A robot's turret turns half a turn each way and needs a movable stop piece, free to travel along a straight trough in the fixed base, which the turret's dog pushes against a buffer 2° past either half turn. The trough is 72 mm wide, centred 282 mm behind the turning axis; above its floor the base's top and a keeper's underside lie at 54 mm (the keeper covers everything beyond 302 mm from the axis), the 64 mm wide dog sweeps at 63 to 88 mm height and 232 to 268 mm radius, and a plate passes above 88 mm. The buffers' faces stand 101 mm either side of the middle, the drive can push with 8,000 N m, and 400 pieces a year must work in dust.

At 250 mm radius, 8,000 N m becomes 32 kN. I choose C45, sawn from square bar, milled from below and above, and blackened.

The length follows from the angle. At 2° past the half turn the dog's leading face is 32 + 250 × sin 2° = 41 mm past the middle, and the buffer is at 101, so the piece is 60 mm long.

The body is 71.4 mm wide for 0.3 mm of play each side. Its outer ledge is 53.7 mm high and runs under the keeper, which stops the piece tipping out. The head rises to 82 mm: 19 mm of overlap with the dog, 6 mm below the plate. It reaches inward to 228 mm from the axis, so it covers the dog's whole radial depth, and this nose clears the base's top by 2 mm.

The neck between ledge and nose is 53.7 x 60 mm and shears at only 10 MPa.

The part in CadQuery (millimetres):

```python
"""Stop slide. The turning axis is x = y = 0, with the trough behind it at -x; z = 0 is the base's underside, 178 below the trough's floor."""

import cadquery as cq

WAIST_Z = 270
STOP_X = -282
STOP_W = 72
STOP_L = 60
STOP_PLAY = 0.3
STOP_FLOOR = 178
STOP_TOP = 232
STOP_FRONT = -228
KEEPER_X = -302

SLIDE_BACK, SLIDE_FRONT = STOP_X - STOP_W / 2 + STOP_PLAY, STOP_X + STOP_W / 2 - STOP_PLAY
SLIDE_TOP, SLIDE_STEP, SLIDE_NOSE = WAIST_Z - 10, STOP_TOP - STOP_PLAY, STOP_TOP + 2

result = (
    cq.Workplane("XZ")
    .polyline([
        (SLIDE_BACK, STOP_FLOOR),
        (SLIDE_FRONT, STOP_FLOOR),
        (SLIDE_FRONT, SLIDE_NOSE),
        (STOP_FRONT, SLIDE_NOSE),
        (STOP_FRONT, SLIDE_TOP),
        (KEEPER_X + 2, SLIDE_TOP),
        (KEEPER_X + 2, SLIDE_STEP),
        (SLIDE_BACK, SLIDE_STEP),
    ])
    .close()
    .extrude(STOP_L / 2, both=True)
)
```
